- Front panel for the foot of a shop robot's tower, 170 a year.
- It drops into a rim that is open at the top. Datum: the rim's front plane at its edges, its mid-width and the floor.
- Rim opening: 278 wide, from 36 to 240 mm up, with lower corners of 20 mm radius. A ledge lies 3 mm behind the front plane; it leaves 272 mm between its sides and ends 236.6 mm up.
- Two 2.8 mm pilot holes for 3.5 mm screws, in bosses level with the ledge's front: 71 mm rearward of the middle at 150 mm up, and 26 mm forward at 100 mm up.
- The panel above bulges 11 mm over its middle 226 mm; this one must continue that line.
- A laser scanner looks along the top at 248 mm. Nothing may stand above 242 mm, and the foot must be closed from above.
- Behind, a skirt with its top at 230 mm begins about 26 mm back.
- Knocks from shoes and trolleys.

The panel must close a foot from the front and from above without entering the scanner's view. Crown, lid and sunk screw seats in one piece would need a costly mould at this volume, so I print it in PA12 and paint it.

The front is a 3 mm shell with the 11 mm crown, open at the back. It is 277.2 mm wide, which leaves 0.4 mm to the rim on each side. Its flat edges are 3 mm thick and fill the step to the ledge, so they end level with the rim.

A 3 mm lid at 240 mm runs back over the foot, 8 mm under the laser's plane. A lip at its rear edge reaches down to 231 mm, 1 mm over the skirt.

The screws sit at the bottom of conical funnels, on 3 mm floors level with the front plane, so their heads stay well below the crown. A third funnel of the same shape has no screw, so its 3 mm floor is left whole: a 4 mm hole like the others' would stand open into the foot, which the panel must close.

The part in FreeCAD (millimetres):

```python
"""Foot face. Its lid is the floor of the groove through which the laser scanner looks along the robot's left side.

The origin is on the floor at the robot's middle: the rim's front plane is x = -282, and its mid-width is y = -20.
The panel faces -x, and +y is forward.
"""

import math

import FreeCAD as App
import Part
from FreeCAD import Vector

WALL = 3  # printed PA12
SEAM = 1
SKIRT = ((28, 260, 293, -289, 44, 100), (230, 253, 286, -281, 37, 93))  # the skirt behind; only the height of its top, 230, is used here
TOWER_Y = -20
TOWER_HALF = 143
FACE_X, FACE_CROWN, FACE_HALF, FACE_LAND = -281, 11, 139, 113
LAMP_U = 71
FOOT_Z, FOOT_R, FOOT_X, FOOT_DEEP = (32, 240), 24, -282, 26
FOOT_SCREWS = ((TOWER_Y - LAMP_U, 150), (6, 100))


def block(x, y, z):
    return Part.makeBox(abs(x[1] - x[0]), abs(y[1] - y[0]), abs(z[1] - z[0]), Vector(min(x), min(y), min(z)))


def face_section(inset, back, z, x=FACE_X):
    """The crowned front with its two flat edges, solid as far as `back`."""
    r = (FACE_LAND ** 2 + FACE_CROWN ** 2) / (2 * FACE_CROWN)
    flat = x + inset
    land = math.sqrt((r - inset) ** 2 - (r - FACE_CROWN - inset) ** 2)
    half = FACE_HALF + 4 * inset
    start, end = Vector(flat, TOWER_Y - land, z), Vector(flat, TOWER_Y + land, z)
    arc = Part.Arc(start, Vector(flat - FACE_CROWN, TOWER_Y, z), end).toShape()
    rest = Part.makePolygon([
        end,
        Vector(flat, TOWER_Y + half, z),
        Vector(back, TOWER_Y + half, z),
        Vector(back, TOWER_Y - half, z),
        Vector(flat, TOWER_Y - half, z),
        start,
    ])
    return Part.Face(Part.Wire([arc] + rest.Edges))


FAR = 2100
ALL = (-FAR, FAR)


def foot_outline(inset, top):
    low, half = FOOT_Z[0] + inset, TOWER_HALF - inset
    foot = block((-320, 0), (TOWER_Y - half, TOWER_Y + half), (low, top))
    corners = [e for e in foot.Edges if e.BoundBox.XLength > 300 and e.CenterOfMass.z < low + 0.01]
    return foot.makeFillet(FOOT_R - inset, corners)


top, back, lip = FOOT_Z[1], FOOT_X + FOOT_DEEP, TOWER_HALF - 7.5
inward = Vector(-1, 0, 0)

crown = face_section(0, FOOT_X + WALL, 0, FOOT_X).extrude(Vector(0, 0, top))
pocket = face_section(WALL, FOOT_X + 10, FOOT_Z[0] + 8, FOOT_X).extrude(Vector(0, 0, top - WALL - FOOT_Z[0] - 8))

# the screw funnels stand in the pocket
funnels = (*FOOT_SCREWS, (TOWER_Y - LAMP_U, top - 14))
for y, z in funnels:
    pocket = pocket.cut(Part.makeCone(7, 16, 12, Vector(FOOT_X + WALL, y, z), inward))
face = crown.cut(pocket)
for y, z in funnels:
    face = face.cut(Part.makeCone(4.5, 14, 12, Vector(FOOT_X, y, z), inward))
for y, z in FOOT_SCREWS:  # the third funnel's floor stays whole
    face = face.cut(Part.makeCylinder(2, 30, Vector(FOOT_X + WALL + 15, y, z), inward))

lid = block((FOOT_X + WALL, back), ALL, (top - WALL, top))
rim = block((back - WALL, back), (TOWER_Y - lip, TOWER_Y + lip), (SKIRT[1][0] + SEAM, top))
face = face.multiFuse([lid, rim]).common(foot_outline(4.4, top + 1))

result = face.removeSplitter()
Part.show(result)
```
